Each brow of our robot head has a micro servo behind the forehead, and it needs a bracket. One pattern serves both sides, so make 40 a year. Datum: the servo's output axis where it crosses the plane of the ears' rear faces; forward is the face, and left and right are those of a viewer in front of it. Sizes in mm.

The servo's case is 22.8 × 12.2, reaching 6.1 right and 16.7 left of the axis. Its two ear holes, for 2 mm tapping screws, are 8.6 right and 19.2 left.

The bracket hangs from a shelf 26 above the axis. At 21.5 forward the shelf has two pegs, 4 across and 2.6 long, 7 either side, and two M3 threads 14.5 either side. Below it, from 12 to 27 forward, an arm swings within 18 of the axis.

The servo gives 0.18 N m at stall. Its horn, 14 forward, pushes that arm sideways at a point 14 above the axis, and the servo carries no other load. Its lead leaves the right end of the case, 12 behind the datum, and should be held near the case.

At stall the horn pushes sideways with 0.18 / 0.014 = 13 N, 12 mm below the shelf. That is 13 × 12 / 29 = 5 N up or down at each shelf screw, besides the 13 N sideways that the two share, and printed ABS is ample. The bracket is an L, printed on its flange.

The flange is 4.4 mm thick, so the 2.6 mm pegs stay inside it. Its underside is 21.6 mm above the axis, 3.6 mm clear of the swinging arm. The pegs have 4.6 mm holes and the screws 3.4 mm.

The upright plate is 6 mm thick, which gives the ear screws enough depth. It straddles the servo's case with 0.25 mm a side and is open at the bottom, with one leg behind each ear. The ears rest on the front of the legs, and the screws go in from the front into 1.6 mm pilot holes.

A waisted post runs back from the plate beside the case, and the lead is tied to it.

The model, in OpenSCAD:

```openscad
// Brow bracket. In its servo's frame: z points forward and y up.

$fn = 96;
eps = 0.01;

PLAY = 0.3;  // a side, between printed pieces
UNIT_PLAY = 0.25;  // a side, round a bought unit
LEAD_IN = 0.4;
CLEAR_3 = 3.4;  // clearance hole, for a screw of 3
PILOT_D = 1.6;  // for tapping screws of 2 and 2.2
TIE_W = 5;  // waist of a cable tie's post
TIE_DROP = 4;  // how far the waist lies under the top
PEG_D = 4;
BROW_Z = 215;
BROW_HORN_Y = -71.5;
SHELF_Z = 241;
BRACKET_T = 6;
BRACKET_FLANGE_T = 4.4;
BRACKET_SCREW_X = 14.5;
BRACKET_PEG_X = 7;
BRACKET_SCREW_Y = -78;
MICRO_LENGTH = 22.8;
MICRO_WIDTH = 12.2;
MICRO_HOLES = 27.8;
MICRO_NOSE = 6.1;
MICRO_HORN_FACE = 15;
SIDES = [-1, 1];

top = SHELF_Z - BROW_Z;
reach = BROW_HORN_Y + MICRO_HORN_FACE - BRACKET_SCREW_Y;
near = MICRO_NOSE + UNIT_PLAY;
far = MICRO_NOSE - MICRO_LENGTH - UNIT_PLAY;
width = [far - 6, BRACKET_SCREW_X + 4];
flange_top = reach + 4.5;
flange_r = 4;

// A box between two values on each axis.
module block(x, y, z) {
    translate([x[0], y[0], z[0]])
        cube([x[1] - x[0], y[1] - y[0], z[1] - z[0]]);
}

// A through hole down from z = 0, with a chamfered mouth.
module bore(d, depth, lead_in = LEAD_IN) {
    translate([0, 0, -depth - eps])
        cylinder(d = d, h = depth + 2 * eps);
    translate([0, 0, -lead_in])
        cylinder(r1 = d / 2, r2 = d / 2 + lead_in + eps, h = lead_in + eps);
}

// A tapered post with a waist for a cable tie, and a head that keeps the tie on.
module tie_post(length, thick) {
    waist = TIE_W / 2;
    right = [
        [waist + length / 4, 0],
        [waist, length - TIE_DROP - 2],
        [waist, length - TIE_DROP + 2],
        [waist + 0.8, length - 1],
        [waist + 0.8, length]
    ];
    left = [for (i = [len(right) - 1 : -1 : 0]) [-right[i][0], right[i][1]]];
    translate([0, thick, 0])
        rotate([90, 0, 0])
            linear_extrude(thick)
                polygon(concat(right, left));
}

// The upright flange, with its two far corners rounded.
module flange() {
    translate([0, top, 0])
        rotate([90, 0, 0])
            linear_extrude(BRACKET_FLANGE_T)
                hull() {
                    translate([width[0], -BRACKET_T])
                        square([width[1] - width[0], BRACKET_T]);
                    for (x = [width[0] + flange_r, width[1] - flange_r])
                        translate([x, flange_top - flange_r])
                            circle(flange_r);
                }
}

difference() {
    union() {
        block([width[0], width[1] + 6], [-4, top], [-BRACKET_T, 0]);
        flange();
        translate([16, top - 5, -BRACKET_T])
            rotate([0, 180, 0])
                tie_post(24, 5);
    }

    // servo's body
    block([far, near], [-top, MICRO_WIDTH / 2 + UNIT_PLAY], [-BRACKET_T - eps, eps]);

    // servo's ears
    for (side = SIDES)
        translate([MICRO_NOSE - MICRO_LENGTH / 2 + side * MICRO_HOLES / 2, 0, 0])
            bore(PILOT_D, BRACKET_T, 0.3);

    // screws and pegs in the flange
    for (side = SIDES) {
        translate([side * BRACKET_SCREW_X, top, reach])
            rotate([-90, 0, 0])
                bore(CLEAR_3, BRACKET_FLANGE_T);
        translate([side * BRACKET_PEG_X, top, reach])
            rotate([-90, 0, 0])
                bore(PEG_D + 2 * PLAY, BRACKET_FLANGE_T);
    }
}
```
